A loom's cam box stands beside the side frame and works the heald frames through push rods. It needs a base. Origin: on the floor under the camshaft, level with the frame's bolts; x points away from the loom, y to the rear, sizes in mm.
- Frame: upright face at x −680. Two M16 bolts stand out 30 at y 0, z 36 and 72.
- Cam box: seat at z 98, M12 bolts at x ±144, y −90 and −14. Its body hides x ±128, y −250 to 35.
- Hood posts: M10 studs 16 long at x −208, y −115 and 185, also on z 98.
- The rods push box and loom apart or together with an estimated 2.5 kN, and act on the box at about z 520 to 570.
- A guard hangs down to z 195 over the gap.
- Level it on an uneven floor, then anchor with M16.
- Oil splashes from the box.
- 400 a year.

The rods' push should return to the frame directly, not through the floor. So the base is a plinth with an arm that reaches 456 mm across to the frame. Sand-cast iron makes both in one piece.

The plinth is an upturned tray: a deck 14 thick on outer walls and a middle rib. The arm is a channel, 90 wide and 41 deep, open below. These hollows all open downward, so the pattern draws without cores. The arm has about 2,200 mm² of section, so 2.5 kN puts 1.1 MPa on it as a straight push. But the rods act some 470 above the arm: 2.5 kN × 0.47 m is 1.2 kN m. If the arm alone held that, its section modulus of about 11,800 mm³ would leave it at about 100 MPa, too near grey iron's fatigue limit. So the loom must not run before the base is anchored; the tipping is to be tested.

The arm's end is a full-height block, tapped M16 and 38 deep for bolts that stand out 30. Two M16 levelling screws on the far side complete three supports, so it cannot rock. The two anchor holes lie behind the cam box, within reach. But they lie 70 to 95 outside the three supports, so tightened over a gap they would tilt the box and twist the arm. Once the base is level, slotted steel packing, about 10 thick, must therefore be slid in from behind to fill the gap under both anchor columns; only then are the anchors tightened.

The frame's bolts fix the base's height, so if it reached down to z 0, any hump in the floor would hold it up. Its walls, rib, columns and end block therefore all end at z 10, and only the levelling screws and the packing touch the floor.

Bosses stand 3 above the deck, so the deck itself stays unmilled. Four 8 holes drain splashed oil. A rim, 2 high and 6 wide, is cast round the deck, or oil would also run over its edges. It stays 1 below the cam box's seat; where a casting comes out higher, the cutter that mills the bosses takes the rim down too.

The drained oil would fall on the floor under the plinth and could creep out to where people slip on it, so a flat drip tray must lie under the holes. It is asked of the loom's designer: 260 wide, 400 long and 6 high, at x ±130, y −270 to 130, clear of the levelling screws and the packing. It reaches 20 out in front of the box, whose front overhangs the deck and drips past the rim. The gap of 10 lets it slide in from the front, over humps of up to 4. It holds half a litre at most, so it must be emptied regularly.

The part in build123d (millimetres):

```python
"""Cam base. Ribbed plinth: its arm is bolted to the side frame, and it is then levelled and anchored; x = 0 under the camshaft, z = 0 on the floor. The frame's bolts, the brief's y = 0, lie at y = 585 here."""

import math
from build123d import *

SIDES = (-1, 1)
INNER = 1150
FRAME_T = 120
OUTER = INNER + FRAME_T
ANCHOR_D = 18
DRAFT, STOCK = 1.5, 3  # degrees on cast walls, and what a casting has to spare on faces that are machined
CAM_AXIS = (1950, 200)
CAM_BASE_H = 98
CAM_BOX_BOLTS = [(x, y) for x in (1806, 2094) for y in (495, 571)]
BASE_DRAINS = [(s * 70, y) for s in SIDES for y in (410, 670)]
BASE_ANCHORS = [(-120, 745), (110, 745)]
BASE_DECK = (CAM_BASE_H - 17, CAM_BASE_H - 3)
BASE_GAP, BASE_RIM = 10, 2  # room for an uneven floor and a drip tray; height of the rim that keeps oil on the deck
BASE_ARM, BASE_ARM_UNDER, BASE_LEVELLERS = 585, 54, [(143, 420), (143, 680)]
BASE_BOLTS, BASE_TAPS = [(BASE_ARM, z) for z in (36, 72)], 38
HOOD_POSTS = [(1742, 470), (1742, 770)]


def about(centre, points):
    return [(centre[0] + u, centre[1] + v) for u, v in points]


WAYS = {"+x": (1, 0, 0), "-x": (-1, 0, 0), "+y": (0, 1, 0), "-y": (0, -1, 0), "+z": (0, 0, 1), "-z": (0, 0, -1)}


def closed(runs):
    """A face bounded by runs of one point (a corner) or three (an arc), joined by straight lines."""
    edges = []
    for run, following in zip(runs, runs[1:] + runs[:1]):
        if len(run) == 3:
            edges.append(Edge.make_three_point_arc(*run))
        if math.dist(run[-1], following[0]) > 1e-6:
            edges.append(Edge.make_line(run[-1], following[0]))
    return Face(Wire(edges))


def outline(points):
    """A polygon through (u, v) or (u, v, corner radius)."""
    spots, runs = [complex(*p[:2]) for p in points], []
    for k, (point, spot) in enumerate(zip(points, spots)):
        run = [spot]
        if len(point) > 2 and point[2]:
            into = (spot - spots[k - 1]) / abs(spot - spots[k - 1])
            onward = (spots[(k + 1) % len(spots)] - spot) / into
            turn = math.atan2(onward.imag, onward.real)
            start = spot - into * point[2] * abs(math.tan(turn / 2))
            centre = start + into * 1j * math.copysign(point[2], turn)
            run = [centre + (start - centre) * complex(math.cos(turn * part), math.sin(turn * part)) for part in (0, 0.5, 1)]
        runs.append([(p.real, p.imag) for p in run])
    return closed(runs)


def rect(u0, u1, v0, v1, radius=0):
    return outline([(u0, v0, radius), (u1, v0, radius), (u1, v1, radius), (u0, v1, radius)])


def discs(diameter, centres=((0, 0),)):
    return Sketch([Face(Wire.make_circle(diameter / 2, Plane((u, v, 0)))) for u, v in centres])


def plane_at(axis, at):
    return {"x": Plane.YZ.offset(at), "y": Plane.XZ.offset(-at), "z": Plane.XY.offset(at)}[axis]


def pad(axis, sketch, start, end, mode=Mode.ADD):
    extrude(plane_at(axis, min(start, end)) * sketch, amount=abs(end - start), dir=WAYS["+" + axis], mode=mode)


def drafted(axis, sketch, start, end, edge=0, mode=Mode.ADD, angle=DRAFT):
    """A cast pad or pocket: full size at start, narrowing toward end, where its edge is rounded."""
    plane = plane_at(axis, start)
    with BuildPart() as lump:
        with BuildSketch():
            add(sketch)
        extrude(amount=abs(end - start), dir=(0, 0, 1), taper=angle)
        if edge:
            fillet(lump.edges().group_by(Axis.Z)[-1], edge)
        if plane.z_dir.dot(Vector(WAYS["+" + axis])) * (end - start) < 0:
            mirror(about=Plane.XY, mode=Mode.REPLACE)
    add(plane * lump.part, mode=mode)


def blend(radius):
    """Rounds the seam that the last feature made."""
    fillet(edges(Select.NEW), radius)


def faced(way, at):
    """Machines off all that stands beyond that coordinate."""
    split(bisect_by=Plane(Vector(WAYS["+" + way[1]]) * at, z_dir=WAYS[way]), keep=Keep.BOTTOM)


def pocket(axis, sketch, start, end):
    pad(axis, sketch, start, end, Mode.SUBTRACT)


def bore(axis, diameter, start, end, centres=((0, 0),)):
    pocket(axis, discs(diameter, centres), start, end)


def cam_base_casting():
    """Parted at the deck's underside."""
    bolts, posts = (about((-CAM_AXIS[0], 0), places) for places in (CAM_BOX_BOLTS, HOOD_POSTS))
    (under, deck), end = BASE_DECK, OUTER - CAM_AXIS[0]
    for plan in (rect(-205, 176, 366, 800, 10), rect(-224, -180, 350, 810, 8), rect(-68, -50, 354, 806, 6), rect(146, 183, 350, 810, 8), rect(end - STOCK - 2, end + 50, BASE_ARM - 48, BASE_ARM + 48, 6)):
        drafted("z", plan, under, deck, 4)
        drafted("z", plan, under, 0, angle=1)
    for level, edge in ((deck, 4), (BASE_ARM_UNDER, 0)):
        drafted("z", rect(end + 20, -190, BASE_ARM - 45, BASE_ARM + 45, 6), under, level, edge)
    for x0, x1 in ((-196, -14), (-4, 158)):
        drafted("z", rect(x0, x1, 380, 786, 14), 0, under, 6, Mode.SUBTRACT)
    drafted("z", rect(end + 56, -230, BASE_ARM - 28, BASE_ARM + 28, 14), BASE_ARM_UNDER, under, 6, Mode.SUBTRACT)
    drafted("z", discs(44, bolts + BASE_ANCHORS), under, 0)
    blend(3)
    split(bisect_by=Plane.XY.offset(BASE_GAP), keep=Keep.TOP)  # the casting ends clear of the floor
    drafted("z", rect(-211, 177, 372, 794, 10), deck, deck + BASE_RIM)
    drafted("z", rect(-205, 171, 378, 788, 4), deck + BASE_RIM, deck, mode=Mode.SUBTRACT)
    drafted("z", discs(44, bolts + BASE_ANCHORS + BASE_LEVELLERS), deck, CAM_BASE_H + STOCK, angle=10)
    drafted("z", discs(24, posts), deck - 4, CAM_BASE_H + STOCK, angle=5)


bolts, posts = (about((-CAM_AXIS[0], 0), places) for places in (CAM_BOX_BOLTS, HOOD_POSTS))
with BuildPart() as part:
    cam_base_casting()
    faced("+z", CAM_BASE_H)
    faced("-x", OUTER - CAM_AXIS[0])
    bore("x", 16, OUTER - CAM_AXIS[0], OUTER - CAM_AXIS[0] + BASE_TAPS, BASE_BOLTS)
    bore("z", 16, 0, CAM_BASE_H, BASE_LEVELLERS)
    bore("z", 12, CAM_BASE_H - 30, CAM_BASE_H, bolts)
    bore("z", 10, CAM_BASE_H - 30, CAM_BASE_H, posts)
    bore("z", ANCHOR_D, 0, CAM_BASE_H, BASE_ANCHORS)
    bore("z", 8, 0, CAM_BASE_H, BASE_DRAINS)  # spilt oil runs off the deck

result = part.part
```
